We need a skid under the nose of a small quadcopter. The nose floor is a flat plate 3 mm thick. Above it stand two feet with M3 threads, 26 mm apart across the machine, and the plate has clearance holes in line with them. Take the midpoint between the threads as datum: the plate's front edge lies 5.8 mm ahead of it.

The machine's other feet touch the ground 3 mm below the plate's underside, and the skid should touch at the same level. Nothing may stand below that level, or it will catch in grass.

The machine weighs 1.5 kg and lands at up to 10 g, so allow 150 N on the skid, plus scraping on concrete and wet ground. The skid should meet a kerb before the plate's edge does. We build 1,500 machines a year.

The gap to the ground is 3 mm, so a flat piece of 3 mm sheet fills it. Phenolic laminate is cheap and does not corrode, and a worn piece comes off with two screws. It is routed in one outline.

Two M3 countersunk screws pass through the skid and the plate into the feet. Their seats are 6.8 mm across and 1.8 mm deep, which puts the heads flush and leaves 1.2 mm of plain hole beneath the cone. Flush heads scrape along with the skid, and their sockets are only 1.1 mm deep: change the skid and its screws before 0.5 mm has worn away, while the key still has 0.6 mm to grip.

The front edge lies 6.5 mm ahead of the screws, 0.7 mm past the plate, so it takes the knock. Each screw sits in a lobe 16 mm long, which spreads the 150 N. Between the lobes only a bridge 7.5 mm wide is left: it carries little, but makes one piece of the two pads and keeps them from turning on their screws.

The part in CadQuery (millimetres):

```python
"""Nose lip. Drawn with its countersunk underside up.

The nose points to -x. The origin lies 77.5 mm behind the midpoint between the screws, on the face that meets the plate.
"""

import cadquery as cq

PLATE_T = 3
M3_CLEAR = 3.2
COUNTERSINK_D = 6.8  # for ISO 10642 M3
CAGE_GAP = 20  # between the two feet
CAGE_T = 6  # thickness of each foot
CAGE_Y = (CAGE_GAP + CAGE_T) / 2
FOOT_SCREW = (-77.5, CAGE_Y)
NOSE_NOTCH = (-81.5, 7, 2)
LIP_HALF = [NOSE_NOTCH, (-84, 9.7, 1.5), (-84, 16, 2), (-81, 18.7, 2), (-68, 19.2, 3), (-68, 11, 2), (-74, 6, 3)]


def mirrored(corners):
    return [(c[0], -c[1], *c[2:]) for c in reversed(corners)]


def both_halves(half):
    return [*half, *mirrored(half)]


def pairs(*places):
    """Each place, and its twin on the left side."""
    return [(x, side * y) for x, y in places for side in (1, -1)]


corners = both_halves(LIP_HALF)
lip = cq.Workplane("XY").polyline([(x, y) for x, y, _ in corners]).close().extrude(PLATE_T)
for x, y, radius in corners:
    lip = lip.edges(cq.selectors.NearestToPointSelector((x, y, PLATE_T / 2))).fillet(radius)

result = (
    lip.faces(">Z")
    .workplane(origin=(0, 0, PLATE_T))
    .pushPoints(pairs(FOOT_SCREW))
    .cskHole(M3_CLEAR, COUNTERSINK_D, 90)
)
```
